Behind a robot's elbow, two wire trunks about 5.5 mm thick must cross over a running belt and be tied down on the way, clear of everything that turns. The mount is a pair of M3 threads, 11 mm apart on a vertical line in a flat face; from their midpoint the two pulley axes lie 36.5 mm to the side, one 43 mm above and one 20 mm below, with flanges up to 42 mm across that stand 20.5 mm off the face and a lower shaft end at 25 mm, and the trunks cross 42 mm to the side, 13 mm apart. A cover's inner wall lies 57 mm off the face there; the load is an occasional 10 N tug from the twisting wires, in a dry closed space, for 1,200 arms a year.

The trunks have to pass between the shaft end at 25 mm and the cover at 57 mm. The bridge's top is at 41 mm, which leaves 14.5 mm under it and 16 mm above for the wires.

It is one strip of 1.5 mm stainless, 20 mm wide, laser cut and bent twice to a Z: a foot with two 3.4 mm holes, an upright, and an arm that ends 52 mm from the screws. Stainless needs no coating on its cut edges.

A slot of 6 × 12 mm lies under the crossing. It leaves a 7 mm strip on either side, and each trunk gets its own tie round one strip, so they stay apart. A 10 N tug at the slot moves it about 0.5 mm, mostly by bending the upright, far less than the clearance. Two screws free the bridge, with the trunks still tied to it, to reach the belt.

The part in CadQuery (millimetres):

```python
"""Cable bridge. The origin lies on the face, midway between the screws; X is up, Y runs to the pulleys' side and Z off the face."""

import cadquery as cq
from cadquery.selectors import NearestToPointSelector

CLEAR = {2.5: 2.9, 3: 3.4, 4: 4.5, 5: 5.5, 6: 6.6, 8: 9, 10: 11}
BRACKET_W = 20
BRACKET_FOOT = 5
BRACKET_T = 1.5
BRACKET_PITCH = 11
BRACKET_BACK = 7
BRACKET_HOLES = [(-BRACKET_PITCH / 2, 0), (BRACKET_PITCH / 2, 0)]
BRACKET_WINDOW = (12, 6, 12)  # the slot, along the arm and across it; the third figure is not used here
BRIDGE_H = 41
BRIDGE_END = 52
BRIDGE_TIE = 42

t, back, top = BRACKET_T, BRACKET_BACK, BRIDGE_H
section = [(-BRACKET_FOOT, 0), (back + t, 0), (back + t, top - t), (BRIDGE_END, top - t), (BRIDGE_END, top), (back, top), (back, t), (-BRACKET_FOOT, t)]
part = (
    cq.Workplane("YZ", origin=(-BRACKET_W / 2, 0, 0))
    .polyline(section)
    .close()
    .extrude(BRACKET_W)
    .edges(NearestToPointSelector((0, back + t, 0)) + NearestToPointSelector((0, back, top)))
    .fillet(2 * t)
    .edges(NearestToPointSelector((0, back, t)) + NearestToPointSelector((0, back + t, top - t)))
    .fillet(t)
)
holes = cq.Workplane("XY").pushPoints(BRACKET_HOLES).circle(CLEAR[3] / 2).extrude(top)
window = (
    cq.Workplane("XY")
    .center(0, BRIDGE_TIE)
    .rect(BRACKET_WINDOW[1], BRACKET_WINDOW[0])
    .extrude(top)
    .edges("|Z")
    .fillet(1)
)

result = part.cut(holes).cut(window)
```
